The floor roller of a cleaning robot is driven by a small DC motor, and this pinion is the first gear after it. All distances are from the motor's mounting face. The shaft is 2.3 mm in diameter with a light knurl of 2.32, and ends at 7.6 mm. The motor's nose is 10 mm across and 1.5 high. The mating wheel has 68 teeth, module 0.5, 20° pressure angle and a profile shift of −0.3; its axis is 19.75 mm from the shaft and its teeth span 2.4 to 5.6 mm. Torque peaks at 16 N mm, in both directions, at up to 8,700 rpm, in a closed case with grease. The pinion must never slip on the shaft. 300,000 a year.

The centre distance fixes the tooth count: 2 × 19.75 / 0.5 − 68 = 11. So few teeth would be badly undercut, so I shift the profile by +0.3, which also cancels the wheel's −0.3 and keeps the distance standard. The root circle is then 4.55 mm, leaving 1.1 mm of metal round the 2.3 mm bore.

That thin ring has to hold a press fit for life. Acetal would creep and let go, so it is free-cutting brass, turned, bored and hobbed. The teeth run straight through both ends, so the hob has a free run-out.

It is 5 mm long. Flush with the shaft's end it starts at 2.6 mm, clear of the motor's nose, and covers 3.0 of the wheel's 3.2 mm. The tooth load is 16 / 2.75 = 5.8 N, about 13 MPa at the root, which is light for brass.

The part in CadQuery (millimetres):

```python
"""Roller pinion. Its end on z = 0 stands 2.6 mm from the motor's mounting face; +z points away from the motor."""

import math
import cadquery as cq

PINION = (0.5, 11, 0.3)
BACKLASH = 0.06
PINION_L = 5
ROLLER_SHAFT = 2.3


def polar(r, angle):
    return (r * math.cos(math.radians(angle)), r * math.sin(math.radians(angle)))


def tip(gear):
    return gear[0] * (gear[1] / 2 + 1 + gear[2])


def teeth(gear):
    """An involute gear's outline, with a tooth on +x."""
    module, count, shift = gear
    pitch, pressure = module * count / 2, math.radians(20)
    base, root = pitch * math.cos(pressure), pitch - module * (1.25 - shift)
    involute = lambda r: math.tan(math.acos(base / r)) - math.acos(base / r)
    half = lambda r: math.degrees((module * (math.pi / 2 + 2 * shift * math.tan(pressure)) - BACKLASH) / (2 * pitch) + involute(pitch) - involute(max(r, base)))
    high = tip(gear)
    middle = (base + high) / 2
    outline = cq.Workplane("XY").moveTo(*polar(root, half(root) - 360 / count))
    for turn in (360 * k / count for k in range(count)):
        at = lambda r, s: polar(r, turn + s * half(r))
        outline = (
            outline.lineTo(*at(root, -1))
            .lineTo(*at(base, -1))
            .threePointArc(at(middle, -1), at(high, -1))
            .lineTo(*at(high, 1))
            .threePointArc(at(middle, 1), at(base, 1))
            .lineTo(*at(root, 1))
        )
    return outline.close()


gear = PINION
face = PINION_L
bore = ROLLER_SHAFT

result = (
    teeth(gear)
    .extrude(face)
    .faces(">Z")
    .workplane(origin=(0, 0, 0))
    .hole(bore)
)
```
